In a toy's greased wheel drive, 200,000 a year, an intermediate gear turns freely on a fixed 2 mm steel pin at about 2,660 rpm and passes on up to 3.5 mN m. Taking the pin's axis and the start of the gear as datum, a motor pinion of 8 teeth (shift +0.25) lies 9 mm away and spans 0 to 4 mm, and the next wheel, of 32 teeth (shift -0.25), lies 10.5 mm away and spans 3.2 to 5.6 mm; both have module 0.5 and a 20° pressure angle. Fixed seats 4.2 mm across stand at -0.2 and 6.0 mm, and the neighbouring wheel can float by 0.2 mm either way.

The centres settle the teeth: 2 x 9 / 0.5 - 8 = 28 for the large wheel, and 2 x 10.5 / 0.5 - 32 = 10 for the small one. Their shifts of -0.25 and +0.25 answer those of the mating gears.

Both sets of teeth are one acetal moulding, so no joint between them can slip, and the bore runs on the pin without a bush. It measures 2.12 mm.

The large wheel is 2.2 mm wide. That leaves 1 mm to the 32-tooth wheel beside it, and 0.6 mm when both have floated towards each other. The small teeth run on to 5.8 mm, so they cover the next wheel's full width. They carry 3.5 mN m / 2.5 mm = 1.4 N.

The gate lies in a dimple 0.5 mm deep and 4 mm from the axis, outside the seat, so its stub cannot rub.

The model, in CadQuery:

```python
"""First gear."""

from math import acos, cos, degrees, pi, radians, sin, tan
import cadquery as cq

LEAD_IN = 0.3
MODULE, PRESSURE_ANGLE, SHIFT, BACKLASH, GEAR_BORE = 0.5, 20, 0.25, 0.06, 2.12
STAGES = [(8, 28), (10, 32), (10, 36)]
FIRST_W = 2.2
FIRST_L = 5.8
DIMPLE_AT, DIMPLE_D, DIMPLE_DEPTH = 4, 2.4, 0.5  # keeps a gate's stub under a gear's face


def polar(radius, angle):
    return radius * cos(radians(angle)), radius * sin(radians(angle))


def gear(teeth, shift):
    """Involute teeth, the first on +X."""
    pitch = MODULE * teeth / 2
    base, tip, root = pitch * cos(radians(PRESSURE_ANGLE)), pitch + MODULE * (1 + shift), pitch - MODULE * (1.25 - shift)
    involute = lambda r: tan(acos(base / r)) - acos(base / r)
    thick = MODULE * (pi / 2 + 2 * shift * tan(radians(PRESSURE_ANGLE))) - BACKLASH
    half = lambda r: degrees(thick / 2 / pitch + involute(pitch) - involute(max(r, base)))
    radii = [base + (tip - base) * share for share in (0, 0.4, 1)]
    gap = 360 / teeth
    outline = cq.Workplane("XY").moveTo(*polar(root, -half(base)))
    for at in (k * gap for k in range(teeth)):
        rise = [polar(r, at - half(r)) for r in radii]
        fall = [polar(r, at + half(r)) for r in radii[::-1]]
        outline = (
            outline.lineTo(*rise[0])
            .threePointArc(rise[1], rise[2])
            .lineTo(*fall[0])
            .threePointArc(fall[1], fall[2])
            .lineTo(*polar(root, at + half(base)))
            .lineTo(*polar(root, at + gap - half(base)))
        )
    return outline.close()


def gate_dimple():
    top = DIMPLE_D / 2 - DIMPLE_DEPTH * tan(radians(20))
    return cq.Workplane(obj=cq.Solid.makeCone(DIMPLE_D / 2, top, DIMPLE_DEPTH, cq.Vector(DIMPLE_AT, 0, 0)))


wheel = STAGES[0][1]
pinion = STAGES[1][0]
width = FIRST_W
length = FIRST_L

result = (
    gear(wheel, -SHIFT).extrude(width)
    .union(gear(pinion, SHIFT).extrude(length))
    .faces(">Z").workplane(origin=(0, 0, length))
    .cskHole(GEAR_BORE, GEAR_BORE + 2 * LEAD_IN, 90)
    .cut(gate_dimple())
)
```
